Design the cockpit floor and surround of an open one-seat aircraft; 10 a year. Coordinates are sideways and aft from the craft's centre, in mm; heights are from the surround's top.

The floor rests on a metal fire barrier at -101.7, which reaches ±278 sideways and 430 aft, and may itself be the floor under the seat. Bosses with 28 mm heads rise through at (±250, -155), (±250, 115), (±250, 250) and (0, -395). The rider's feet, 800 N, stand ahead of -430, over cross bars.

The surround is held by M6 screws at (±545, 56) and (±465, 464). Control units with four M4 screws at ±22 and ±28 centre on (±395, 56); a display has two at (395 ± 19, -100). Body sides stand on it, out to 613 at 100 aft. Ahead, it fits a deck cut-out through (0, -815), (±185, -845) and (±440, -440).

Keep clear of a hoop within ±275 behind 590, of arms at 920 and, on the way up, of ring ducts of radius 600 about (±1025, 950). It must lift off upward and drain.

A wide, shallow basin with a flange suits vacuum forming, and ten a year suits a simple plug. I use 2.2 mm ABS. The well is 99.5 mm deep, so its floor lies on the barrier and the bars below carry the feet.

The walls have 4° of draft to leave the plug. Radii of 25 mm at the floor and 22 mm at the rim keep the sheet from thinning sharply.

After forming, the router cuts the outline. The flange stops at 895 mm aft, ahead of the arms, and is open between ±330 mm behind 587 mm for the hoop, so the piece lifts straight off. Under the seat a window 430 mm wide leaves the barrier as floor.

The bosses get 36 mm holes, which leave room for sealing. Two round 12 mm drains sit 295 mm out at 420 aft, outboard of the window and of the barrier. But the window's edge stands 2.2 mm above the barrier, so with round drains alone up to 0.7 litres of water would stay under the seat. At -20, therefore, a 12 mm slot on each side runs from the window out to 301 mm, 23 mm past the barrier, so that all but a film of this water leaves over the barrier's edge.

The model, in build123d:

```python
"""Tub."""

import math
from build123d import *

STATIONS = {"front left": (1, -1, 1, 87), "front right": (-1, -1, -1, 66), "rear right": (-1, 1, 1, 8), "rear left": (1, 1, -1, 33)}
CORNERS = [(sx, sy) for sx, sy, _, _ in STATIONS.values()]
M4_HOLE = 4.5
M6_HOLE = 6.6
RING_R = 600
RING_Z = 340
CLAMP_H = 36
ARM_Z = RING_Z - CLAMP_H
RAIL_W = 40
RAIL_X = 250
FRAME_TOP = ARM_Z - CLAMP_H
BELT_BAR_Y = -395
OUTRIGGER_SCREW = 50
OUTRIGGERS = {"front": (56, 325), "rear": (464, 245)}  # the place along the rail, and the reach to under the side's foot
BOSS_CLEAR = 36
SEAT_FEET, BELT_Y = (-155, 115), 250
BARRIER_T = 0.3
DECK_Z = 370
SKIRT = 20  # height of the air body above the flange
TRIM_ROUND = 10  # corners of the routed outline; those of the floor's window are twice this
TUB_WALL, TUB_DRAFT, TUB_ROUND, TUB_LIP = 2.2, 4, 25, 22
TUB_DEPTH = DECK_Z - FRAME_TOP - BARRIER_T - TUB_WALL
TUB_RIM = [(0, -814), (185, -844), (439, -436), (473, -436), (617, 100), (417, 895)]  # it ends ahead of the rear arms, so that the cabin lifts off
TUB_WELL = [(140, -785), (340, -430), (340, 550)]
TUB_WINDOW = (330, 587)  # the front corner of the bay for hoop and stays
FLOOR_WINDOW = [(215, -340), (215, 400)]  # under the seat, the fire barrier is the floor
DRAIN_D = 12
DRAINS_AT = (295, 420)
DRAIN_SLOT_Y = -20  # here a slot on each side drains the floor's window over the barrier's edge
BOX_SCREW = 19
CONSOLE_X, CONSOLE_Y, CONSOLE_SCREWS = 395, OUTRIGGERS["front"][0], (22, 28)
DISPLAY_Y = -100
UP = (Align.CENTER, Align.CENTER, Align.MIN)


def both(points):
    """The points of the left half, and their mirror images."""
    return (*points, *((-p[0], *p[1:]) for p in reversed(points) if p[0]))


def four(x, y):
    return [(sx * x, sy * y) for sx, sy in CORNERS]


def pair(x, y=0):
    return [(x, y), (-x, -y)]


def tan(angle):
    return math.tan(math.radians(angle))


def outline(points, radius=0):
    with BuildSketch(mode=Mode.PRIVATE) as sketch:
        Polygon(*points, align=None)
        if radius:
            fillet(sketch.vertices(), radius)
    return sketch.sketch


SEAT_BOSSES = [(side * RAIL_X, y) for side in (1, -1) for y in SEAT_FEET]
BELT_BOSSES = [(RAIL_X, BELT_Y), (-RAIL_X, BELT_Y), (0, BELT_BAR_Y)]


def tub_body(grow):
    """The air in the cockpit's well and above its flange, or that grown into the tub."""
    with BuildPart() as part:
        with BuildSketch(Plane.XY.offset(-grow)):
            add(outline(both(TUB_WELL), 40))
            if grow:
                offset(amount=grow * (1 - tan(TUB_DRAFT)))
        extrude(amount=TUB_DEPTH, dir=(0, 0, -1), taper=TUB_DRAFT)
        fillet(part.edges().group_by(Axis.Z)[0], TUB_ROUND + grow)
        with Locations((0, (TUB_RIM[1][1] + TUB_RIM[-1][1]) / 2, -grow)):
            Box(1300 - grow, 1820 - grow, SKIRT, align=UP)
        fillet([e for e in part.edges() if abs(e.center().Z + grow) < 0.01 and abs(e.center().X) < RING_R and abs(e.center().Y) < 800], TUB_LIP - grow)
    return part.part


CONSOLE_HOLES = [(side * CONSOLE_X + x, CONSOLE_Y + y) for side in (1, -1) for x, y in four(*CONSOLE_SCREWS)]
DISPLAY_HOLES = [(CONSOLE_X + x, DISPLAY_Y) for x, _ in pair(BOX_SCREW)]
CABIN_SCREWS = [(side * (RAIL_X + RAIL_W / 2 + reach - OUTRIGGER_SCREW), y) for y, reach in OUTRIGGERS.values() for side in (1, -1)]
DRAINS = [(side * DRAINS_AT[0], DRAINS_AT[1]) for side in (1, -1)]


def tub_outline():
    with BuildSketch() as sketch:
        add(outline(both([*TUB_RIM, (TUB_WINDOW[0], TUB_RIM[-1][1]), TUB_WINDOW])))
        fillet([v for v in sketch.vertices() if v.X], TRIM_ROUND)
        add(outline(both(FLOOR_WINDOW), 2 * TRIM_ROUND), mode=Mode.SUBTRACT)
        with Locations((0, DRAIN_SLOT_Y)):  # one cut across the window makes both slots
            SlotOverall(2 * DRAINS_AT[0] + DRAIN_D, DRAIN_D, mode=Mode.SUBTRACT)
        for centres, diameter in ((SEAT_BOSSES + BELT_BOSSES, BOSS_CLEAR), (DRAINS, DRAIN_D), (CABIN_SCREWS, M6_HOLE), (CONSOLE_HOLES + DISPLAY_HOLES, M4_HOLE)):
            with Locations(*centres):
                Circle(diameter / 2, mode=Mode.SUBTRACT)
    return sketch.sketch


with BuildPart() as part:
    add(tub_body(TUB_WALL))
    add(tub_body(0), mode=Mode.SUBTRACT)
    extrude(tub_outline(), amount=2 * TUB_DEPTH, both=True, mode=Mode.INTERSECT)

result = part.part
```
